A 1.75 kg servo motor sits beside a robot's elbow and drives a belt, and this bracket holds the motor's slotted plate to the housing. Take as datum the point where the belt's mid-plane meets the housing's flat upright face at axis height: the housing's face reaches 17 mm ahead of that plane, 33 behind it and 48 up and down, and has four M4 threads 7 ahead of and 11 behind the plane, 38 up and down; the 6 mm belt leaves the face with its backs up to 26 above and below; and the motor axis lies parallel to the face, 41.7 out, with its plate's seat 30 behind the belt plane and M4 screws at ±18.5 outward and ±37 in height from that axis. A 44 mm pulley must pass to the belt and shift by 2 mm either way, the belt pulls 81 N at its peak, and the yearly need is 300.

Two faces at right angles, one on the housing and one for the motor plate, make this an angle. An 80 x 45 x 10 angle in 6061 already has that shape, so I saw off 92 mm and mill only windows, corners and holes.

The 45 mm leg lies on the housing with four clearance holes. Its 16 x 56 window lets both runs of the belt through, with 2 mm over their backs.

The 80 mm leg carries the motor plate. Its 62 x 60 window passes the 44 mm pulley, with room for the 2 mm of adjustment each way. The four M4 threads go right through the 10 mm leg, so the plate can be loosened often without nuts behind it. The two free corners are rounded to 16.

The belt and pulley stand open in front of this leg, where they can draw a finger in at up to 7.5 m/s, and a guard held by the housing's one guard thread alone could swing aside. So two more M4 threads go through the 80 mm leg, 41.7 from the housing's face and 38 above and below the axis, with 6 mm of metal left to the window and to the edge. The arm must not run until a fixed sheet guard encloses belt and pulley, held there by screws that end inside the leg, and by the housing's M4 guard thread 37 ahead of the belt plane at axis height. I ask the belt drive's designer for this guard: its box at most 65 high, to pass between the heads of the foot's screws, and reaching 76 from the housing's face, to cover the window.

CAD program (build123d, mm):

```python
"""Bracket for the motor of J4, the axis that rolls the forearm; J3 is the elbow's axis.

The origin lies on the housing's face at the height of the motor axis, 20 behind the belt's mid-plane; x points outward, y to the rear and z up.
"""

from collections import namedtuple
from build123d import *

Holes = namedtuple("Holes", "plane spots d depth kind", defaults=["drill"])  # kind: drill, flat, ream, slot, tap or tap through
Seat = namedtuple("Seat", "plane d depth lead", defaults=[0.5])  # a bored recess with its lead-in
Reducer = namedtuple("Reducer", "name ratio od flange pcd count screw body depth out_z out_d out_pcd out_count out_screw out_depth dowel hub hub_z bore grams")
Belt = namedtuple("Belt", "teeth driven driver centres")
PITCH = {3: 0.5, 4: 0.7, 5: 0.8, 6: 1, 8: 1.25, 10: 1.5, 12: 1.75, 16: 2, 32: 1.5}
PLUGS = {10: (1, 8, 14, 5), 16: (1.5, 12, 21, 8)}  # DIN 908: fine pitch, length, collar, key
CLEAR = {3: 3.4, 4: 4.5, 5: 5.5, 6: 6.6, 8: 9, 10: 11}
DOWEL_FLOAT, DOWEL_PLAY = 0.6, 0.02  # float and play of a dowel's slot; this bracket has none


def facing(way, at=(0, 0, 0)):
    """The plane through a point that looks along one of the six directions."""
    normal = [(axis == way[1]) * (1 if way[0] == "+" else -1) for axis in "XYZ"]
    return Plane(at, x_dir=(0, 1, 0) if way[1] == "X" else (1, 0, 0), z_dir=normal)


def corners(width, height, u=0, v=0):
    return [(u + i * width / 2, v + j * height / 2) for i, j in ((1, 1), (-1, 1), (-1, -1), (1, -1))]


ELBOW_RISE = 145
SEAM_Y = -130  # the J4 seam, from J3
R4 = Reducer("strain wave reducer, hollow size 32 with output register and pin hole, 50 to 1, 76 N m", 50, 147, 11, 132, 12, 5, 115, 32.5, 25, 97, 72, 12, 5, 7.5, 4, 54, -39.5, 36, 4360)
PULLEY_MIDDLE = 1.5
B4 = Belt(140, 72, 42, 123.7)
ELBOW_FRONT = facing("-Y", (0, SEAM_Y, ELBOW_RISE))
R4_RECESS = Seat(ELBOW_FRONT, R4.od + 2, 19)
J4_FACE = ELBOW_FRONT.offset(-R4_RECESS.depth)
BELT4_Y = J4_FACE.origin.Y - R4.hub_z + PULLEY_MIDDLE
PORT_X = 82
PORT_SIZE = (46, 92)
PORT = facing("+X", (PORT_X, BELT4_Y + 8, ELBOW_RISE))
PORT_TAPS = Holes(PORT, corners(18, 76, -6), 4, 9, "tap")
BRACKET_T, BRACKET_L, BRACKET_FOOT, BRACKET_CORNER = 10, 80, 45, 16  # an 80 x 45 x 10 angle
BRACKET_Y = BELT4_Y + 20  # its bright front face
BRACKET_SECTION = [(0, BRACKET_T), (0, BRACKET_T - BRACKET_FOOT), (BRACKET_T, BRACKET_T - BRACKET_FOOT), (BRACKET_T, 0), (BRACKET_L, 0), (BRACKET_L, BRACKET_T)]
BRACKET_WINDOW, FOOT_WINDOW, WINDOW_CORNER = (62, 60), (16, 56), 4.5
BRACKET_TAPS = Holes(facing("+Y", (B4.centres - PORT_X, BRACKET_T, 0)), corners(37, 74), 4, BRACKET_T, "tap through")
BRACKET_BOLTS = Holes(facing("+X", (BRACKET_T, PORT.origin.Y - BRACKET_Y, 0)), PORT_TAPS.spots, CLEAR[4], BRACKET_T)
GUARD_TAPS = Holes(facing("-Y", (B4.centres - PORT_X, 0, 0)), [(0, 38), (0, -38)], 4, BRACKET_T, "tap through")  # for the belt guard; its screws end inside the leg, short of the motor plate


def rod(plane, d, low, high, spots=((0, 0),), mode=Mode.ADD):
    """Cylinders between two heights over the plane."""
    with Locations(plane.offset((low + high) / 2)):
        with Locations(*spots):
            Cylinder(d / 2, abs(high - low), mode=mode)


def pad(plane, size, corner, low, high, at=(0, 0), taper=0, mode=Mode.ADD):
    """A block with round corners between two heights over the plane."""
    with BuildSketch(plane.offset(low)) as outline:
        with Locations(at):
            RectangleRounded(*size, corner)
    extrude(outline.sketch, high - low, taper=taper, mode=mode)


def tap_drill(holes):
    """Diameter and depth of the hole under a thread."""
    pitch = PLUGS[holes.d][0] if holes.d in PLUGS and holes.kind == "tap through" else PITCH[holes.d]
    return holes.d - pitch, holes.depth + 2 * pitch


def dowel_slot(holes):
    with BuildSketch(holes.plane) as slot:
        with Locations(*holes.spots):
            SlotCenterToCenter(DOWEL_FLOAT, holes.d + DOWEL_PLAY)
    extrude(slot.sketch, -holes.depth, mode=Mode.SUBTRACT)


def drill(*patterns):
    for holes in patterns:
        if holes.kind == "slot":
            dowel_slot(holes)
        else:
            rod(holes.plane, holes.d, -holes.depth, 0, holes.spots, Mode.SUBTRACT)
        if holes.kind == "tap":
            core, depth = tap_drill(holes)
            rod(holes.plane, core, -depth, 0, holes.spots, Mode.SUBTRACT)


with BuildPart() as bracket:
    with BuildSketch():
        Polygon(*BRACKET_SECTION, align=None)
    extrude(amount=PORT_SIZE[1] / 2, both=True)
    fillet(bracket.edges().filter_by(Axis.Y).group_by(Axis.X)[-1], BRACKET_CORNER)
    pad(BRACKET_TAPS.plane, BRACKET_WINDOW, WINDOW_CORNER, -BRACKET_T, 0, mode=Mode.SUBTRACT)
    pad(BRACKET_BOLTS.plane, FOOT_WINDOW, WINDOW_CORNER, -BRACKET_T, 0, (BELT4_Y - PORT.origin.Y, 0), mode=Mode.SUBTRACT)
    drill(BRACKET_TAPS, BRACKET_BOLTS, GUARD_TAPS)

result = bracket.part
```
